- Shuts the mouth of a stator slot, so that no wire can come out toward the rotor or touch the core. Each motor has 24 slots; 96,000 pieces a year.
- Radii from the motor's axis. The slot's mouth is 2 mm wide, and its lips end at a radius of 23 mm. Nothing may stand inside that radius.
- Behind the lips the slot is lined with film, open toward the mouth. Between the film's faces it is 2.7 mm wide at 23 mm, and each side spreads by 7.5°.
- The core is 40 mm long; the film stands out 2 mm at each end.
- Up to 160 turns of 0.335 mm wire lie behind the part and need as much of the slot as possible.
- It is pushed in lengthwise over the wires.
- Alternating flux; up to 130 °C.

The piece must insulate, carry no eddy currents and be stiff enough to push in from the end. Pultruded glass-polyester does all three, with its fibres running lengthwise. The section is constant, so each piece is only sawn off a long channel.

Its web is 0.8 mm thick and 2.7 mm wide at the lips. It bridges the 2 mm mouth and rests on 0.35 mm of lip at each side, so it cannot drop into the bore.

Two legs, 0.5 mm thick, spread by 7.5° to lie flat against the film. They reach 2.4 mm deep from the lips, so a wire cannot slip between wedge and film to the iron. A solid bar of that depth would take 7.2 mm² of the slot; the channel takes 3.9 mm² and leaves the rest to the wire.

At 44 mm long it ends level with the film, 2 mm beyond the core at each end.

The part in CadQuery (millimetres):

```python
"""Slot wedge."""

from math import cos, radians, tan
import cadquery as cq

CORE_L = 40
SLOTS = 24
SLOT_LIP = 23
SLOT_END = 30
SLOT_R = 2.5
LINER_T, LINER_CUFF, WEDGE_T, WEDGE_LEG, WEDGE_LAP = 0.25, 2, 0.8, 0.5, 2.4


def slot_wall(x, inset=0):
    """The point at x on the upper wall of a slot along +x between parallel teeth."""
    half = radians(180 / SLOTS)
    return x, (SLOT_R - inset) / cos(half) - (SLOT_END - x) * tan(half)


def wedge_section():
    """A channel that shuts a slot's mouth; its legs lap inside the liner."""
    tip = SLOT_LIP + WEDGE_LAP
    upper = [
        slot_wall(SLOT_LIP, LINER_T),
        slot_wall(tip, LINER_T),
        slot_wall(tip, LINER_T + WEDGE_LEG),
        slot_wall(SLOT_LIP + WEDGE_T, LINER_T + WEDGE_LEG),
    ]
    lower = [(x, -y) for x, y in reversed(upper)]
    return cq.Workplane("XY").polyline(upper + lower).close()


result = wedge_section().extrude(CORE_L / 2 + LINER_CUFF, both=True)
```
